Inside an earthed steel tray, 74 mm wide with its floor's face at z 1, this part keeps a mains circuit board from sparking to the metal. In mm from mid-width (x), the rear edge of the tray's floor (y) and its underside (z), the board is 72 wide with its underside at z 4 and ends at y 302, on 4.2 mm standoffs at (±31.5, 4.8), (13, 79), (-27.5, 85), (-28, 133), (31.5, 155), (31.5, 274) and (-28, 296), and cards on it reach x ±33.6 up to z 34.6. Steel catches reach in to x ±35.1 at z 29 to 30, the lid's lining is at z 37.2, a fan starts at y 307, and a latch spring and screw tab fill the +x wall above z 29 from y 282 on; 60,000 are needed a year.

The gap under the board is only 3 mm before soldered leads use part of it, so a solid barrier has to lie between. Polycarbonate film 0.25 mm thick, in a V0 grade, insulates, resists flame and takes almost no room.

One die-cut sheet with two creases covers floor and walls, so no joint runs along the bottom corners. The walls lean in from x 36.8 at the floor to 34.4 at z 37. That carries them just inside the catches, unbroken, and still outside the cards.

From y 281 forward, both walls are cut down to z 28.2, which clears the latch spring and the screw tab on the +x side. The sheet ends at y 305, before the fan.

Holes of 4.8 mm fit round the standoffs. The rear two are notches open to the edge, because a closed hole would leave a strip only 1.2 mm wide, too thin to die-cut and handle.

The part in CadQuery (millimetres):

```python
"""Liner."""

import math

import cadquery as cq

WIDTH = 76
LENGTH = 336
FRONT_H = 40.4
T, R = 1, 1  # the tray's sheet, and the inside radius of the liner's bends
COVER_SCREWS, SCREW_TAB = [(10.2, 331), (32.8, 287)], 10
LEAF_W = 8
LEAF_Z = 33.2
LEAF_LOW = LEAF_Z - LEAF_W / 2
LINER_T = 0.25
LINER_FOOT, LINER_TOP = 36.8, (34.4, 37)  # its walls lean in, and pass unbroken inside the catches
BOARD_L = 302
BOARD_SCREWS = [(-31.5, 4.8), (31.5, 4.8), (-28, 133), (31.5, 155), (-28, 296), (31.5, 274), (-27.5, 85), (13, 79)]

floor, (x, top) = T + LINER_T / 2, LINER_TOP

# the section's right half, from the middle line of the sheet
lean = math.atan2(LINER_FOOT - x, top - floor)
foot_dx = LINER_T / 2 * (math.tan(lean) + 1 / math.cos(lean))
top_dx, top_dz = LINER_T / 2 * math.cos(lean), LINER_T / 2 * math.sin(lean)
half = [
    (LINER_FOOT + foot_dx, T),
    (x + top_dx, top + top_dz),
    (x - top_dx, top - top_dz),
    (LINER_FOOT - foot_dx, T + LINER_T),
]

liner = (
    cq.Workplane("XZ", origin=(0, BOARD_L + 3, 0))
    .polyline(half + [(-u, v) for u, v in reversed(half)])
    .close()
    .extrude(BOARD_L + 3 - 1.2)
)
# inside of the bends first, then the outside
liner = liner.faces(">Z[1]").edges("|Y").fillet(R)
liner = liner.faces("<Z").edges("|Y").fillet(R + LINER_T)

# room for the latch and the cover screw's tab
y0, z0 = COVER_SCREWS[1][1] - SCREW_TAB / 2 - 1, LEAF_LOW - 1
room = (
    cq.Workplane("XY", origin=(0, (y0 + LENGTH) / 2, (z0 + FRONT_H) / 2))
    .box(WIDTH, LENGTH - y0, FRONT_H - z0)
    .edges("|X")
    .fillet(1)
)
liner = liner.cut(room)

holes = cq.Workplane("XY", origin=(0, 0, T)).pushPoints(BOARD_SCREWS[2:]).circle(2.4).extrude(LINER_T)
liner = liner.cut(holes)
for x, y in BOARD_SCREWS[:2]:
    slot = cq.Workplane("XY", origin=(x, 0, T)).slot2D(2 * y + 4.8, 4.8, 90).extrude(LINER_T)
    liner = liner.cut(slot)

result = liner
```
